- The lower of two plates that hold six arm blocks in a cargo drone; the upper plate's inner face is 48 mm above this one's.
- Datum: aircraft centre, x aft, y to starboard; all places repeat at −y.
- Arm roots (x, y, outward heading from +x): (−261.3, 150.9, 150°), (0, 301.7, 90°), (223.2, 236.5, 18°). Each block has four M4 screws, 42 and 94.7 mm inboard of its root and 19 mm to either side.
- Bulkhead uprights, M4: x = −93 and 103, y = 67 and 183.
- Side frames, M4: x = −10 and 20, y = 191.
- Posts, M3: (−238, 58), (232, 96), (232, 154).
- Circuit board 140 × 112 mm, 6 mm above, M3 at (±64, 30); leads pass around it.
- Each arm brings 40 N m of bending, shared with the upper plate.
- Outdoors, under a shell; 100 a year.

With the plates' mid-planes about 50 mm apart, 40 N m becomes a pull of some 800 N in this plate. Flat material carries that well, so I laser-cut 2.5 mm 7075 and remove what lies off the load paths.

Each arm gets a 50 mm wide tongue whose two 12 mm strips run through the screw rows. At the holes, 2 × 7.5 × 2.5 = 37.5 mm² remains, which gives 21 MPa.

A rim joins the tongues into a ring. Two 10 mm beams cross over the bulkheads, and 12 mm braces run from the front and side arms to the inner uprights. The middle stays open under the circuit board, with a short tab from a beam to each of its four screws.

Window corners have a 5 mm radius to keep stress from gathering there, or less where a side is short: 2.8 mm beside the rear arm's tongue and 2.4 mm at the nose post. Where bars only just meet, steps of under 1 mm would leave a corner almost sharp, with less than 0.3 mm. So the side arms' braces end 3 mm inboard of the inner uprights' screws, within the beams and the rim, and a bar widens the rim between the outer tail post and the rear arm's tongue from 8 mm to between 9 and 12 mm. That gives the full 5 mm at (226, 155), (108, 70), (98, 62) and (−88, 62), and also at (187, 198), where an 8 mm rim would leave 1.5 mm. The plate is e-coated against damp. A laser needs no tool for this outline, which suits 100 a year.

CAD program (build123d, mm):

```python
"""Lower hub plate."""

import math
from build123d import *

MOTOR_CIRCLE = 1500
MOTOR_Z = 477  # where the axes of arm and motor cross
ARM_L = 450
DIHEDRAL = 5
REAR_HEADING = 18  # the rear arms leave their shoulders at this angle to the centre line
ROTORS = [
    ("front port", 210, 210, -1, -19, "Clear"),
    ("port", 270, 270, 1, 52, "Red"),
    ("rear port", 330, -REAR_HEADING, -1, 0, "Clear"),
    ("rear starboard", 30, REAR_HEADING, 1, 1, "Clear"),
    ("starboard", 90, 90, -1, 14, "Green"),
    ("front starboard", 150, 150, 1, 15, "Clear"),
]
FRONT, SIDE, REAR = 5, 4, 3  # the starboard arms, by their place in that list
RIB_X, RIB_T = (-44, -96.5), 8
RIB_SCREW_Y = 19
RIB_TAP = 10
PLATE_T = 2.5
PLATE_LOW = 408
TONGUE_W, TONGUE_END, TONGUE_ROOT, TONGUE_STRIP = 50, -35.5, -106, 12
PLATE_FRONT, PLATE_SIDE, PLATE_RIM, FRONT_RIM, SIDE_RIM = -194, 197, 8, 15, 19
BEAM_W = 10
BRACE_W = 12
WINDOW_R = 5
STRINGER_Y = 30
STRINGER_W = 8
NOSE_POST, TAIL_POST_X = (-238, 58), 232
BULKHEAD_T = 8
UPRIGHT_W = 8
SIDE_PAD = 22
SIDE_PAD_SCREW = 15
PDB_HOLE_X = 64
BATTERY_Y = 125
PACK_W = 104
KNOB_Y = 29
TRAY_W = PACK_W + 3
GEAR_X = 5
LEG_PITCH = 196
LEG_X = (GEAR_X - LEG_PITCH / 2, GEAR_X + LEG_PITCH / 2)
CLEAR = {3: 3.4, 4: 4.5, 5: 5.5}
SIDES = (-1, 1)


def sin(degrees):
    return math.sin(math.radians(degrees))


def cos(degrees):
    return math.cos(math.radians(degrees))


def tan(degrees):
    return math.tan(math.radians(degrees))


def polar(radius, degrees):
    return radius * cos(degrees), radius * sin(degrees)


def four(x, y):
    return [(i * x, j * y) for i in SIDES for j in SIDES]


def both_sides(half):
    """A closed outline from the corners of its +y half."""
    return [*half, *[(x, -y, *more) for x, y, *more in reversed(half)]]


def spot(frame, x, y=0, z=0):
    """A point of that frame, in the product's coordinates."""
    return (frame * Pos(x, y, z)).position


def blends(corners):
    """For each corner (x, y, radius): where its arc starts, its middle and its end. A radius shrinks to fit a short side."""
    points, count = [Vector(c[0], c[1]) for c in corners], len(corners)
    legs = [(points[k - 1] - p, points[(k + 1) % count] - p) for k, p in enumerate(points)]
    halves = [a.get_angle(b) / 2 for a, b in legs]
    wanted = [c[2] / tan(half) if len(c) > 2 else 0 for c, half in zip(corners, halves)]
    out = []
    for k, (p, (a, b), half, cut) in enumerate(zip(points, legs, halves, wanted)):
        if cut:
            cut *= min(1, 0.98 * a.length / (cut + wanted[k - 1]), 0.98 * b.length / (cut + wanted[(k + 1) % count]))
            a, b = a.normalized(), b.normalized()
            out.append((p + a * cut, p + (a + b).normalized() * cut * (1 - sin(half)) / cos(half), p + b * cut))
        else:
            out.append((p, None, p))
    return out


def outline(corners):
    """The face within corners (x, y) or (x, y, radius), looking up."""
    arcs, edges = blends(corners), []
    for (start, middle, end), following in zip(arcs, arcs[1:] + arcs[:1]):
        if middle is not None:
            edges.append(Edge.make_three_point_arc(start, middle, end))
        edges.append(Edge.make_line(end, following[0]))
    face = Face(Wire(edges))
    return face if face.normal_at().Z > 0 else -face


def inset(corners, by):
    """Anticlockwise corners, with each side moved inward."""
    points, out = [Vector(c[0], c[1]) for c in corners], []
    for k, p in enumerate(points):
        a, b = (Vector(0, 0, 1).cross(v).normalized() for v in (p - points[k - 1], points[(k + 1) % len(points)] - p))
        q = p + (a + b) * (by / (1 + a.dot(b)))
        out.append((q.X, q.Y, *[r - by for r in corners[k][2:]]))
    return out


def arm_frames(place, heading):
    """The level frame and the rising frame of an arm, both at its collar."""
    x, y, _ = Vector(polar(MOTOR_CIRCLE / 2, place)) - Vector(polar(ARM_L * cos(DIHEDRAL), heading))
    level = Pos(x, y, ROOT_Z) * Rot(0, 0, heading)
    return level, level * Rot(0, -DIHEDRAL, 0)


ROOT_Z = MOTOR_Z - ARM_L * sin(DIHEDRAL)
LEVELS, ARMS = zip(*[arm_frames(place, heading) for _, place, heading, *_ in ROTORS])


def rib_screws(plate_z):
    """Where the screws from one hub plate enter a root block, in the arm's level frame."""
    middle = plate_z - ROOT_Z + math.copysign(RIB_TAP / 2, ROOT_Z - plate_z)
    return [(x / cos(DIHEDRAL) - middle * tan(DIHEDRAL), side * RIB_SCREW_Y, plate_z - ROOT_Z) for x in RIB_X for side in SIDES]


UPRIGHT_Y = [BATTERY_Y + k * (TRAY_W + 1 + UPRIGHT_W) / 2 for k in SIDES]
SIDE_FRAME_Y = UPRIGHT_Y[1] + (UPRIGHT_W + BULKHEAD_T) / 2
TAIL_POSTS = [(TAIL_POST_X, side * BATTERY_Y + k * KNOB_Y) for side in SIDES for k in SIDES]
NOSE_POSTS = [(NOSE_POST[0], side * NOSE_POST[1]) for side in SIDES]
UPRIGHTS = [(x, side * y) for x in LEG_X for side in SIDES for y in UPRIGHT_Y]
PDB_HOLES = four(PDB_HOLE_X, STRINGER_Y)


def block_screws(plate_z):
    return [tuple(spot(level, *p))[:2] for level in LEVELS for p in rib_screws(plate_z)]


def bar(start, end, width):
    along = Vector(end) - Vector(start)
    across = Vector(0, 0, 1).cross(along).normalized() * (width / 2)
    return outline([tuple(p)[:2] for p in (Vector(start) - across, Vector(end) - across, Vector(end) + across, Vector(start) + across)])


def with_round_corners(face, radius):
    return outline([(*tuple(edge @ 0)[:2], radius) for edge in face.outer_wire().order_edges()])


def hub_plate_plan(m4_holes, board_holes=()):
    """A ring through the six tongues, two beams over the bulkheads, and braces from the front and side arms to the inner uprights.
    The middle is open, for the circuit board; a tab reaches from a beam to each of its holes."""
    def on(arm, x, side=0):
        return tuple(spot(LEVELS[arm], x, side * TONGUE_W / 2))[:2]

    (front, rear), inner, side_y = LEG_X, UPRIGHT_Y[0], spot(LEVELS[SIDE], 0).Y
    tail = [(TAIL_POST_X + BRACE_W / 2, BATTERY_Y + k * (KNOB_Y + BRACE_W / 2)) for k in SIDES]
    shoulder_edge = [(front, PLATE_SIDE), on(FRONT, RIB_X[1] + RIB_T, -1)]
    edge = [(rear + BEAM_W / 2, inner - BEAM_W / 2), *tail, on(REAR, TONGUE_END, -1), on(REAR, TONGUE_END, 1), on(REAR, TONGUE_ROOT, 1), (rear - BRACE_W, PLATE_SIDE),
            on(SIDE, PLATE_SIDE - side_y, -1), on(SIDE, TONGUE_END, -1), on(SIDE, TONGUE_END, 1), on(SIDE, PLATE_SIDE - side_y, 1), *shoulder_edge,
            on(FRONT, TONGUE_END, -1), on(FRONT, TONGUE_END, 1), on(FRONT, TONGUE_END - 2 * PLATE_RIM, 1), (NOSE_POST[0] - PLATE_RIM, NOSE_POST[1] + PLATE_RIM),
            (NOSE_POST[0] - PLATE_RIM, NOSE_POST[1] - BRACE_W), (PLATE_FRONT, inner + PLATE_RIM)]
    rim, strip = PLATE_SIDE - SIDE_RIM / 2, 1 - TONGUE_STRIP / TONGUE_W
    # bars overlap far enough that no small step between them leaves a sharp corner
    bars = [bar(*shoulder_edge, 2 * FRONT_RIM), bar(*tail, 2 * BRACE_W), bar(tail[1], on(REAR, TONGUE_END, -strip), 2 * BRACE_W),
            bar(*[(PLATE_FRONT + FRONT_RIM / 2, y) for y in (0, on(FRONT, RIB_X[1], strip)[1])], FRONT_RIM),
            bar((front, rim), (on(REAR, RIB_X[1], -1)[0], rim), SIDE_RIM), bar(on(FRONT, RIB_X[1], strip), (front, inner), BRACE_W),
            *[bar((x, 0), (x, PLATE_SIDE), BEAM_W) for x in LEG_X], *[bar((GEAR_X + k * SIDE_PAD, rim), (x + k, inner - 3), BRACE_W) for k, x in zip(SIDES, LEG_X)],
            *[bar(on(arm, RIB_X[1], k * strip), on(arm, TONGUE_END, k * strip), TONGUE_STRIP) for arm in (FRONT, SIDE, REAR) for k in SIDES],
            *[bar(on(arm, TONGUE_ROOT, shift), on(arm, RIB_X[1] + RIB_T, shift), TONGUE_W) for arm, shift in ((FRONT, strip - 1), (SIDE, 0), (REAR, 1 - strip))],
            *[bar((LEG_X[x > 0], y), (x - math.copysign(STRINGER_W / 2 + 1, x), y), STRINGER_W) for x, y in board_holes if y > 0]]
    with BuildSketch() as open_area:
        add(outline(inset(both_sides(edge), PLATE_RIM)))
        add([*bars, *[-face.mirror(Plane.XZ) for face in bars]], mode=Mode.SUBTRACT)
    with BuildSketch() as plan:
        add(outline([(x, y, WINDOW_R) for x, y in both_sides(edge)]))
        add([with_round_corners(face, WINDOW_R) for face in open_area.faces() if face.area > 300], mode=Mode.SUBTRACT)
        with Locations(*UPRIGHTS, *m4_holes):
            Circle(CLEAR[4] / 2, mode=Mode.SUBTRACT)
        with Locations(*TAIL_POSTS, *NOSE_POSTS, *board_holes):
            Circle(CLEAR[3] / 2, mode=Mode.SUBTRACT)
    return plan.face()


SIDE_PAD_SCREWS = [(GEAR_X + x, y) for x, y in four(SIDE_PAD_SCREW, SIDE_FRAME_Y)]
LOWER_PLATE = (block_screws(PLATE_LOW) + SIDE_PAD_SCREWS, PDB_HOLES)

with BuildPart() as plate:
    extrude(hub_plate_plan(*LOWER_PLATE), PLATE_T)

result = plate.part
```
